A 240 V driver board lies along the back of a valve, and this open tray carries it. Stations run along the valve from its two M3 mounting holes toward the cap; levels are behind the valve's axis.

- **Valve:** the holes are 10.5 either side of centre, at level 18.9. Nothing may press on the body beside them, at level 19.
- **Cap:** its flat back is at level 24, from station 64.5 on. Two screws from inside the tray hold it at 88.5, 6.5 either side. Leads pass between 74 and 84.
- **Board:** stations -31 to 72, 33 wide, 22.6 beyond 38; underside at level 29.5. Screws at (-26, -10.5) and (54.5, 7). Slack leads lie beneath.
- **Cover:** meets the tray at level 34. Six screws, 16 either side, at -36.5, 43.75 and 91.5.

Stay within stations -42 to 100 and 50 wide. Indoors; 2,000 a year for five years.

The tray encloses mains parts and is needed 10,000 times, so it is injection moulded in PC-ABS V0. Everything draws in one direction, which saves slides.

- **Outline:** 136 x 40 at the rim, with walls 2 thick that lean 3.5°. The board has about 1.2 of room at each side.
- **Mounting:** two pads, 8 across, stand 0.56 proud of the floor. Apart from the cap, the tray touches the valve only there and clears the body by 0.5.
- **Step:** from station 62.5 the floor moves back to level 24, where the cap's flat back lies against it. An opening of 10 x 13 passes the leads, and two 3.4 holes take the cap's screws.
- **Board bosses:** three, 8 high, which leaves room for the slack leads. Two take screws; the third supports the wide end at its other side.
- **Cover posts:** four in the corners and two at the middle. The middle pair stands beside the board's narrow part, so the posts need no extra width.

The model, in CadQuery:

```python
"""Driver box. X is the station plus 25, so the mounting holes are at X = 25; Z is the level behind the valve's axis."""

from math import radians, tan
import cadquery as cq

BLOCK = 38
JOINT_Z = 18.5
BOLT_CLEAR = 3.4
NIP = 0.1
CAST_DRAFT = 0.5  # lean of the valve's surface at the mounting holes
CAP_L = 31.5
CAP_BACK_Y = 24
WIRE_WAY_W = 13
WIRE_WAY_Z = (99, 109)
BOX_Z, BOX_W, BOX_Y, SEAM_Y, RECESS_Z, BOX_DRAFT, POST_W = (-15.5, 120.5), 40, 19.5, 34, 87.5, 3.5, 8
BOX_SCREWS = [(25, -10.5), (25, 10.5)]
CAP_SCREWS = [(113.5, -6.5), (113.5, 6.5)]
TAPPING_HOLE = 2.4
TAPPING_CLEAR = 3.4
BOSS_D = 6
PAD_D = 8
BANKS = [(-5.7, 9), (73, 5)]
RIB_PITCH = 7.8
BOARD_Y = 29.5
BOARD_SCREWS = [(-1, -10.5), (79.5, 7)]
BOARD_REST = (10.5, 10.5)
WALL = 2
INNER_R = 1
DRAFT = 1
RIB_DRAFT = 0.6
ROOT_R = 0.5


def lean(length, angle):
    return length * tan(radians(angle))


HOUSING_Z = JOINT_Z + NIP
BANK_Z = [(z, z + grooves * RIB_PITCH) for z, grooves in BANKS]
MIDDLE_Z = (BANK_Z[0][1] + BANK_Z[1][0]) / 2
POST_Z = [(z - half, z + half) for z, half in ((BOX_Z[0], POST_W), (MIDDLE_Z, POST_W / 2), (BOX_Z[1], POST_W))]
COVER_SCREWS = [(z, side * (BOX_W - POST_W) / 2) for z in (BOX_Z[0] + POST_W / 2, BOX_Z[1] - POST_W / 2, MIDDLE_Z) for side in (-1, 1)]
PAD_Y = BLOCK / 2 - lean(BOX_SCREWS[0][0] - HOUSING_Z, CAST_DRAFT)


def disc(d, z0, z1, at=((0, 0),), draft=0):
    """A round boss or hole along Z, d across at z0; with draft it narrows toward z1."""
    length = abs(z1 - z0)
    origin, along = cq.Vector(0, 0, 0), cq.Vector(0, 0, z1 - z0)
    if draft:
        solid = cq.Solid.makeCone(d / 2, d / 2 - lean(length, draft), length, origin, along)
    else:
        solid = cq.Solid.makeCylinder(d / 2, length, origin, along)
    return (
        cq.Workplane("XY", origin=(0, 0, z0))
        .pushPoints(list(at))
        .eachpoint(lambda loc: solid.moved(loc), True)
    )


def drafted(points, level, r, height, draft):
    """A prism on an outline with corners of radius r; it narrows away from the level."""
    outline = cq.Wire.makePolygon([cq.Vector(x, y, level) for x, y in points], close=True)
    outline = outline.fillet2D(r, outline.Vertices())
    end = outline.offset2D(-lean(abs(height), draft), "intersection")[0]
    end = end.translate(cq.Vector(0, 0, height))
    return cq.Workplane(obj=cq.Solid.makeLoft([outline, end]))


def room_outline():
    """The room's outline at the seam, less the screw posts."""
    z0, z1 = BOX_Z[0] + WALL, BOX_Z[1] - WALL
    side = BOX_W / 2 - WALL
    post = BOX_W / 2 - POST_W + INNER_R
    a, b = POST_Z[0][1] - INNER_R, POST_Z[1][0] + INNER_R
    c, d = POST_Z[1][1] - INNER_R, POST_Z[2][0] + INNER_R
    half = [
        (z0, post), (a, post), (a, side), (b, side), (b, post),
        (c, post), (c, side), (d, side), (d, post), (z1, post),
    ]
    return half + [(x, -y) for x, y in reversed(half)]


def cap_recess(wall):
    """Steps the box's floor back, where the cap meets it."""
    x, z = RECESS_Z - wall, CAP_BACK_Y + wall
    return (
        cq.Workplane("XZ")
        .polyline([(x, z), (x - lean(CAP_BACK_Y, DRAFT), wall), (x + 2 * CAP_L, wall), (x + 2 * CAP_L, z)])
        .close()
        .extrude(BOX_W, both=True)
    )


def box_outside():
    body = (
        cq.Workplane("XY", origin=(sum(BOX_Z) / 2, 0, SEAM_Y))
        .rect(BOX_Z[1] - BOX_Z[0], BOX_W)
        .extrude(BOX_Y - SEAM_Y, taper=BOX_DRAFT)
    )
    # the corner posts step out of the leaning walls
    posts = (
        cq.Workplane("XY", origin=(0, 0, SEAM_Y))
        .pushPoints(COVER_SCREWS[:4])
        .rect(POST_W, POST_W)
        .extrude(BOX_Y - SEAM_Y, taper=RIB_DRAFT)
    )
    return body.union(posts).cut(cap_recess(0)).union(disc(PAD_D, PAD_Y, BOX_Y, BOX_SCREWS))


floor, recess = BOX_Y + WALL, CAP_BACK_Y + WALL
room = (
    drafted(room_outline(), SEAM_Y, WALL, floor - SEAM_Y, BOX_DRAFT)
    .cut(cap_recess(WALL))
    .cut(disc(BOSS_D, BOARD_Y, floor, [*BOARD_SCREWS, BOARD_REST], -RIB_DRAFT))
)
room = room.faces("|Z").faces("<Z").edges().fillet(INNER_R)
room = (
    room.faces("|Z")
    .filter(lambda f: abs(f.Center().z - recess) < 0.01)
    .edges()
    .filter(lambda e: e.Center().x > RECESS_Z)
    .fillet(INNER_R)
)

box = box_outside().cut(room)
for z, x in COVER_SCREWS:
    box = box.cut(disc(TAPPING_HOLE, SEAM_Y, floor if z < RECESS_Z else recess - ROOT_R, [(z, x)], RIB_DRAFT))
box = (
    box.cut(disc(TAPPING_HOLE, BOARD_Y, floor - ROOT_R, [*BOARD_SCREWS, BOARD_REST], RIB_DRAFT))
    .cut(disc(BOLT_CLEAR, PAD_Y, floor, BOX_SCREWS))
    .cut(disc(TAPPING_CLEAR, CAP_BACK_Y, recess, CAP_SCREWS))
)
(w0, w1), half_w = WIRE_WAY_Z, WIRE_WAY_W / 2
wire_way = drafted([(w0, -half_w), (w1, -half_w), (w1, half_w), (w0, half_w)], CAP_BACK_Y, INNER_R, WALL, -DRAFT)

result = box.cut(wire_way)
```
